A bought controller, 66 mm wide and 97 mm long, needs a base board that joins it to a sensor harness and a host computer. With the controller's middle as datum, its two 2 x 25 pin headers at 2.54 mm are centred 25.4 mm to each side and 15.5 mm towards the near end; they plug into soldered socket strips. The harness comes from the left with four 5-way plugs and one 7-way plug, each with one way blanked as a key: counted from the far end, the fourth of the 5-way plugs and the fifth of the 7-way plug. A 2 x 3 and a 1 x 4 header stay free beside them. The header pins are 0.64 mm square, and the socket strips' tails are no thicker. A USB mini-B socket with two locating pegs, 4.4 mm apart, goes underneath at the near edge. The board stands on a table in a dry room, within 130 x 100 mm, and takes the push of plugging. Under it go four self-adhesive feet, 12 mm across and 6 mm high, centred 14 mm in from the left and right edges and 8 mm in from the near and far ones. Twenty a year.

Most of the board is set by the controller above it; the free choice is where to add room. I add 19 mm on the left, so that all the harness headers stand clear of the controller and can be plugged with it in place. The board also runs 15.5 mm past the controller at the near end, where the USB socket sits underneath, 5.5 mm on the right and 0.5 mm at the far end. The outline is then 113 x 90.5 mm.

It is etched and drilled FR4, 1.6 mm thick, which carries the circuit and the sockets in one piece. There are 100 holes for the socket strips and 32 for the headers, all 1.0 mm: a 0.64 mm square pin measures 0.91 mm across its corners, so it drops in with a little room for solder. The keyed ways have no hole. Two 0.9 mm holes locate the USB socket by its pegs, so the solder doesn't have to position it. A 1.0 mm tooling hole sits in the far left corner.

The model, in build123d:

```python
"""Carrier."""

from build123d import *

GRID = 2.54
BOARD_T = 1.6
CARRIER_X0, CARRIER_X1, CARRIER_Y0, CARRIER_Y1 = -52, 38.5, -64, 49
TOOLING_HOLE, TOOLING_D = (-48.5, 43.5), 1.0
PIN_HOLE_D = 1.0
SOCKET_ROWS = 25
SOCKET_X = 25.4
SOCKET_Y = -15.5
MOTION_WAYS, BEND_WAYS = (5, 3), (7, 4)  # ways, and the blanked one that keys the plug, counted from 0 at the +Y end
MOTION_PORTS = {"Index": (-39.5, 12), "Ring": (-39.5, -2.5), "Middle": (-39.5, -17), "Spare": (-37, -42)}
BEND_PORT = (-44, -33.5)
SPARE_PORT, SPARE_COLUMNS = (-46, 12.5), 3
SUPPLY_PORT, SUPPLY_WAYS = (-48, -32), 4
DATA_SOCKET = (-2.5, CARRIER_Y0 + 0.5)  # its mouth, on the solder side
USB_PEG_D = 0.9
USB_PEG_X = 2.2
USB_PEG_Y = 5.9


def pins(columns, rows, blank=None, at=(0, 0)):
    """Places on the pin grid about their middle, row by row from +Y."""
    return [(at[0] + (c - (columns - 1) / 2) * GRID, at[1] + ((rows - 1) / 2 - r) * GRID) for r in range(rows) if r != blank for c in range(columns)]


SOCKETS = [(-SOCKET_X, SOCKET_Y), (SOCKET_X, SOCKET_Y)]
STACK_PINS = [p for at in SOCKETS for p in pins(2, SOCKET_ROWS, at=at)]
PORT_PINS = {  # the plugged headers come first
    **{f"Motion header-{k}": pins(1, *MOTION_WAYS, at) for k, at in enumerate(MOTION_PORTS.values(), 1)}, "Bend header-1": pins(1, *BEND_WAYS, BEND_PORT),
    "Spare header-1": pins(SPARE_COLUMNS, 2, at=SPARE_PORT), "Supply header-1": pins(1, SUPPLY_WAYS, at=SUPPLY_PORT)}
HARNESS_PINS = [p for port in PORT_PINS.values() for p in port]

with BuildPart() as part:
    with BuildSketch():
        with Locations((CARRIER_X0, CARRIER_Y0)):
            Rectangle(CARRIER_X1 - CARRIER_X0, CARRIER_Y1 - CARRIER_Y0, align=Align.MIN)
        with Locations(*STACK_PINS, *HARNESS_PINS):
            Circle(PIN_HOLE_D / 2, mode=Mode.SUBTRACT)
        with Locations(*[(DATA_SOCKET[0] + side * USB_PEG_X, DATA_SOCKET[1] + USB_PEG_Y) for side in (-1, 1)]):
            Circle(USB_PEG_D / 2, mode=Mode.SUBTRACT)
        with Locations(TOOLING_HOLE):
            Circle(TOOLING_D / 2, mode=Mode.SUBTRACT)
    extrude(amount=BOARD_T)

result = part.part
```
